- Holds the ball bearing at the free end of a robot vacuum's brush roller. It comes out downward with the roller when the owner cleans it.
- Datum: the roller's axis, at the bearing's roller-side face; distances run outward.
- Bearing 623 (3 x 10 x 4), on a steel pin that ends at +5.0 mm. The roller's end flange is at -1.0.
- Housing wall, +7.2 to +9.2: a slot open at the bottom, 13.8 mm wide, with a half-round top of 6.9 mm radius about the axis.
- A removable guard closes the slot. Its saddle carries the block 6.8 mm below the axis, from +1 to +3, and its stop is at +11.1.
- Load: a caught cord, 6.5 N (0.13 N·m at 20 mm radius), at up to 1,100 rpm.
- Hair, grit and dust all round.
- One per robot, 100,000 a year.

The block must drop out with the roller, yet never turn in its slot. Its shape does both: the upper half is round, to seat in the slot's top, and the lower half is square, so the slot's straight sides hold it and the flat rests on the saddle.

It is 13.6 mm wide at its mouth and 11 mm long, which leaves 0.1 mm to the guard's stop. Draft narrows it outward, so in the wall it has nearly 0.4 mm of play and doesn't jam on grit.

I mould it in acetal, which slides in and out easily and holds a bearing by a press fit. The seat is 9.94 mm for the 10 mm bearing, with a funnel of 10.3 mm at the mouth to start it straight.

Behind the bearing, a chamber gives the pin's end room. The outer end is closed by 1.8 mm, so dirt can't reach the bearing from outside. The 1 mm gap at the flange stays open, and hair can still creep in there.

CAD program (build123d, mm):

```python
"""Bearing block. Z runs outward along the roller's axis from the bearing's roller-side face; +Y points down in the robot."""

import math
from build123d import *

CUT = Mode.SUBTRACT
DRAFT = 0.7
IDLE_BLOCK = 13.6
IDLE_L = 11


def polar(r, angle, origin=(0, 0)):
    return origin[0] + r * math.cos(math.radians(angle)), origin[1] + r * math.sin(math.radians(angle))


def drafted(sketch, root, tip, mode=Mode.ADD, draft=DRAFT, on=Plane.XY):
    """Extrudes a sketch from the level root to the level tip, narrowing toward the tip."""
    base, solids = on.offset(root), []
    way = base.z_dir * (tip - root)
    for face in sketch.faces():
        solid = Solid.extrude(face.moved(base.location), way)
        sides = [f for f in solid.faces() if abs(f.normal_at().dot(base.z_dir)) < 0.5]
        solids.append(solid.draft(sides, Plane(base.origin, z_dir=way), draft) if draft else solid)
    add(solids, mode=mode)


def boss(points, d, root, tip, mode=Mode.ADD, draft=DRAFT, on=Plane.XY):
    with BuildSketch() as plan:
        with Locations(*points):
            Circle(d / 2)
    drafted(plan.sketch, root, tip, mode, draft, on)


def turned(profile, mode=Mode.ADD, at=(0, 0), angles=(0, 360)):
    """Revolves a profile of (r, z) about an upright axis."""
    with BuildSketch(Plane(origin=(*at, 0), x_dir=(*polar(1, angles[0]), 0), z_dir=(*polar(1, angles[0] - 90), 0))) as section:
        Polygon(*profile, align=None)
    revolve(section.sketch, Axis((*at, 0), (0, 0, 1)), angles[1] - angles[0], mode=mode)


with BuildPart() as holder:
    with BuildSketch() as plan:
        Circle(IDLE_BLOCK / 2)
        with Locations((0, IDLE_BLOCK / 4)):
            Rectangle(IDLE_BLOCK, IDLE_BLOCK / 2)
    extrude(amount=IDLE_L, taper=DRAFT)
    turned([(0, 0), (5.15, 0), (4.97, 1.2), (4.97, 4), (0, 4)], CUT)  # seat of a 623 bearing
    boss([(0, 0)], 8.6, 4, IDLE_L - 1.8, CUT)

result = holder.part
```
